A shoe-tidying robot carries socks and brushes in a rigid open tray. The tray needs a soft inside that a resident can take out and wash.

- Tray outline: half a disc of radius 157 about a centre, its flat side through that centre, corners R42. These sizes hold 65 mm above the tray's underside; the sides narrow by 1 degree going down.
- Tray wall and floor: 2.5 thick; inner bottom edge R5.5.
- The rim slopes 4 degrees along the flat side and is 44.8 high at the centre.
- Two screw heads lie flush in the tray's floor and should be hidden, yet easy to get at.
- Grit and water must not run between tray and liner.
- It comes out without tools and stands a dishwasher at 70 °C.
- 100 a year.

The liner has to bend out by hand, survive hot washing and keep water out of the gap behind it. Silicone does all three, and a simple press mould is affordable for 100 a year.

The liner is a 1.5 mm skin that follows the tray. It lies on the floor and stands 1 off the walls. Moulded silicone holds about 0.5%, which is 1.5 on the liner's length of 290. A gap of 0.2 gives a play of only 0.4 in all: a liner at the large end is then 1.1 too long, and its floor buckles. With 1 on every side the play is 2, and that liner drops in with 0.5 to spare, neither stretched nor squeezed. Its outer bottom edge keeps the tray's R5.5; with R4.5 a large liner would ride 0.3 up the tray's rounded edge. The same 1 degree of draft as the tray's lets it leave both mould and tray.

At the top it turns outward into a lip, also 1.5 thick, that covers the 2.5 mm rim and ends flush with the tray's outer face. On a liner at the small end, laid in the middle, it still covers 1.7 of the rim. Pushed against one end of the tray, that liner moves by 1.7 and leaves the rim at the other end bare, where water can run behind it; so it must be laid in with the lip even all round. Drips from a wet sole then run inward or off the outside. The lip follows the sloping rim.

No screw or glue holds it; it simply lies in place. Lifting it bares the tray's two screws. The inner bottom edge is rounded to 4, so that a cloth reaches the grit.

The part in FreeCAD (millimetres):

```python
"""Tray liner. Soft and washable; its lip lies on the tray's rim.

z = 0 is the tray's underside. The half disc's centre lies at TRAY_AT, not at the origin; TRAY_HIGH is the rim's height at y = 0.
"""

import math

import FreeCAD as App
import Part
from FreeCAD import Vector

WALL = 2.5
DRAFT = 1
TRAY_AT, TRAY_R, TRAY_CORNER, TRAY_HIGH, TRAY_SLOPE, LINER_T = (-20, 4), 157, 42, 44.5, 4, 1.5
LINER_GAP = 1  # to the tray's walls; a moulded liner may come out 1.5 too long


def drafted(inset, start, end):
    """Lofts the tray's outline from one height to another, narrowing by a mould's draft."""
    narrowing = abs(end - start) * math.tan(math.radians(DRAFT))
    return Part.makeLoft([tray_outline(inset, start), tray_outline(inset + narrowing, end)], True, True)


TRAY_RIM = App.Placement(Vector(0, 0, TRAY_HIGH), App.Rotation(Vector(1, 0, 0), TRAY_SLOPE))


def below_rim(lip=0):
    """All the space under the rim's plane, raised by lip along its normal."""
    box = Part.makeBox(400, 400, 200, Vector(-300, -200, lip - 200))
    return box.transformed(TRAY_RIM.toMatrix())


def tray_outline(inset, z):
    """A half disc with round corners; the corners' centres are the same for every inset."""
    x, y = TRAY_AT
    corner_y = math.sqrt((TRAY_R - TRAY_CORNER) ** 2 - TRAY_CORNER ** 2)
    angle = math.degrees(math.atan2(corner_y, -TRAY_CORNER))
    up = Vector(0, 0, 1)
    back = Vector(x - TRAY_CORNER, y + corner_y, z)
    front = Vector(x - TRAY_CORNER, y - corner_y, z)
    return Part.Wire([
        Part.makeCircle(TRAY_CORNER - inset, back, up, 0, angle),
        Part.makeCircle(TRAY_R - inset, Vector(x, y, z), up, angle, 360 - angle),
        Part.makeCircle(TRAY_CORNER - inset, front, up, 360 - angle, 360),
        Part.makeLine(Vector(x - inset, y - corner_y, z), Vector(x - inset, y + corner_y, z)),
    ])


def tray_body(inset, floor, lip=0, gap=0):
    """A gap moves the sides in and leaves the bottom edge its radius."""
    body = drafted(inset + gap, 65, floor)
    bottom = [e for e in body.Edges if e.CenterOfMass.z < floor + 0.01]
    body = body.makeFillet(8 - inset, bottom)
    return body.common(below_rim(lip))


liner = tray_body(0, 0, LINER_T).cut(below_rim())
liner = liner.fuse(tray_body(WALL, WALL, LINER_T, LINER_GAP)).removeSplitter()
liner = liner.cut(tray_body(WALL + LINER_T, WALL + LINER_T, LINER_T + 1, LINER_GAP))

result = liner.removeSplitter()
Part.show(result)
```
